This cam turns at 48 rpm, either way, and each turn must move a ten-pocket carousel by 36° and then lock it while the motor runs on for up to 20° after its stop signal. Measured from the cam's axis and the carousel's centre plane, ten 16 mm followers on a 60 mm radius pass with their tips 23.4 mm and their disc's face 35 mm from the axis, each pushing with up to 630 N; the 20 mm shaft has a 6 mm key, a shoulder 42 mm to the left and a spacer 26 mm to the right. An inductive sensor of 2 mm range, 22 mm from the axis, 36 mm to the left and, seen from the right, 125° anticlockwise from the followers, must signal only during the lock, when play at a tool 263 mm out stays under 0.1 mm; 300 a year run in grease.

A grooved drum can both drive and lock, because the groove holds a follower on both sides. Rolling contact under 630 N calls for a hard surface, so the cam is 42CrMo4: turned, milled on five axes and nitrided.

The groove rests for 60° and moves for 300°, with soft ramps at each end. At rest its play is 0.01 mm a side, which lets the tool move 2 × 0.01 × 263 / 60 = 0.09 mm in all; a play of 0.015 mm a side would give 2 × 0.015 × 263 / 60 = 0.13 mm, 0.03 mm too much. On the move it opens to 0.18 mm a side, so only the resting part is lapped.

The drum is 66 mm across, 2 mm clear of the disc. It ends 26 mm from the centre, 1.3 mm short of the neighbouring followers at rest. The groove's floor, 42 mm across, clears the follower tips by 2.4 mm.

Four flats on the 42 mm hub leave a 40° lobe 1 mm from the sensor; past its edges the flats fall away to a gap of about 5 mm or more. The keyway lies under the lobe, where the wall is thickest.

The part in build123d (millimetres):

```python
"""Barrel cam. z runs to the right along its axis, from the carousel's centre plane; x points to the sensor in mid-dwell."""

from math import cos, pi, radians, sin
from build123d import *

POCKETS = 10
PITCH = 360 / POCKETS
SLOPE = 35  # the followers meet the cam 90 + 35 degrees round from the sensor
TRACK_R = 60
CAM_D, CAM_HALF, CAM_HUB, CAM_END = 66, 26, 42, -42
DWELL, RAMP = 60, 0.2  # cam degrees at rest; share of the move spent speeding up, and slowing down
CAM_FLAT, CAM_FLAT_END, CAM_FLATS = 13.5, -29, (70, 145, 215, 290)  # they leave a lobe of 40 degrees: the stop sensor is on only within the dwell
FOLLOWER_D = 16
GROOVE_PLAY = 0.01  # a side, at rest
RIB_TIP, GROOVE_RELIEF = 165, 0.17  # the groove is lapped close in the dwell, and milled wider on the move
SEAT_D = 20
CAM_KEY = (6, 32, 3.5, 2.8)
CAM_BLANK = [(SEAT_D / 2, CAM_END, 0.5), (CAM_HUB / 2, CAM_END, 0.5), (CAM_HUB / 2, -CAM_HALF), (CAM_D / 2, -CAM_HALF), (CAM_D / 2, CAM_HALF),
             (SEAT_D / 2, CAM_HALF, 0.5)]


def chamfered(outline):
    """The corners of a turned outline, with its chamfers cut."""
    corners = []
    for before, (r, z, *size), after in zip([outline[-1], *outline], outline, [*outline[1:], outline[0]]):
        corners += [tuple(Vector(r, z) + (Vector(*n[:2]) - Vector(r, z)).normalized() * size[0])[:2] for n in (before, after)] if size else [(r, z)]
    return corners


def turned(outline):
    with BuildPart() as body:
        with BuildSketch(Plane.XZ):
            Polygon(*chamfered(outline))
        revolve(axis=Axis.Z)
    return body.part


def tube(outside, bore, length):
    return turned([(bore / 2, 0), (outside / 2, 0), (outside / 2, length), (bore / 2, length)])


def patch(x0, x1, y0, y1, z=0, r=0):
    """A level rectangle by its edges, with corners of radius r."""
    with BuildSketch(Plane.XY.offset(z)) as sketch:
        with Locations(((x0 + x1) / 2, (y0 + y1) / 2)):
            RectangleRounded(x1 - x0, y1 - y0, r) if r else Rectangle(x1 - x0, y1 - y0)
    return sketch.sketch.face()


def rounded(corners, r, plane=Plane.XY):
    with BuildSketch(plane) as sketch:
        Polygon(*corners)
        if r:
            fillet(sketch.vertices(), r)
    return sketch.sketch.face()


def hub_keyway(d, key):
    Box(d / 2 + key[3], key[0], 400, align=(Align.MIN, Align.CENTER, Align.CENTER), mode=Mode.SUBTRACT)


def cam_law(u):
    """The share of a pitch moved at the share u of the move, and its slope: steady speed between two cycloidal ramps."""
    top, near = 1 / (1 - RAMP), min(u, 1 - u)
    ramp = min(near, RAMP)
    moved = top * (near - ramp / 2 - RAMP / (2 * pi) * sin(pi * ramp / RAMP))
    return moved if u < 0.5 else 1 - moved, top * (1 - cos(pi * ramp / RAMP)) / 2


def groove_point(turn, depth, side):
    """Where a follower touches the groove's flank, turn degrees from mid-dwell and depth from the cam's axis."""
    move = 360 - DWELL
    u = min(max((abs(turn) - DWELL / 2) / move, 0), 1)
    moved, slope = cam_law(u)
    angle, speed = radians(PITCH) * moved * (1 if turn > 0 else -1), TRACK_R * PITCH / move * slope
    normal = Vector(speed * cos(angle), 0, depth + speed * sin(angle)).normalized()
    centre = Vector(TRACK_R * (cos(angle) - 1), -depth, TRACK_R * sin(angle))
    play = GROOVE_PLAY + GROOVE_RELIEF * min(8 * sin(pi * u), 1)
    return (centre + normal * side * (FOLLOWER_D / 2 + play)).rotate(Axis.Z, -turn - SLOPE)


def cam_groove():
    """The room that the followers sweep from the dwell before to the dwell after, in runs of 30 degrees."""
    def rail(start, side, reach):
        turns = list(range(start, start + 31, 5))
        return Edge.make_spline([(p := groove_point(t, 24.5, side)) + (groove_point(t, 31.5, side) - p) * reach for t in turns], parameters=turns)

    last = 360 - DWELL // 2
    runs = [[rail(start, *corner) for corner in ((1, -0.9), (1, 1.6), (-1, 1.6), (-1, -0.9))] for start in range(-last, last, 30)]
    walls = [Face.make_surface_from_curves(a, b) for rails in runs for a, b in zip(rails, rails[1:] + rails[:1])]
    ends = [Face.make_surface_from_curves(Edge.make_line(r[0] @ e, r[1] @ e), Edge.make_line(r[3] @ e, r[2] @ e))
            for r, e in ((runs[0], 0), (runs[-1], 1))]
    return Solid(Shell(walls + ends)).fix()


with BuildPart() as cam:
    add(turned(CAM_BLANK))
    add(cam_groove(), mode=Mode.SUBTRACT)
    for end in (1, -1):  # the rib's tips are blunted
        tip = [tuple(groove_point(end * turn, depth, end))[:2]
               for turn, depth in ((RIB_TIP, 19), (RIB_TIP, 36), (RIB_TIP + 20, 36), (RIB_TIP + 20, 19))]
        extrude(rounded(tip, 0, Plane.XY.offset(end * CAM_HALF)), 4, both=True, mode=Mode.SUBTRACT)
    add(Pos(0, 0, CAM_END + 0.5) * tube(CAM_HUB, SEAT_D + 2, CAM_HALF - CAM_END - 0.5))
    for angle in CAM_FLATS:
        extrude(Rot(0, 0, angle) * patch(CAM_FLAT, CAM_D, -CAM_D, CAM_D, CAM_END), CAM_FLAT_END - CAM_END, mode=Mode.SUBTRACT)
    hub_keyway(SEAT_D, CAM_KEY)

result = cam.part
```
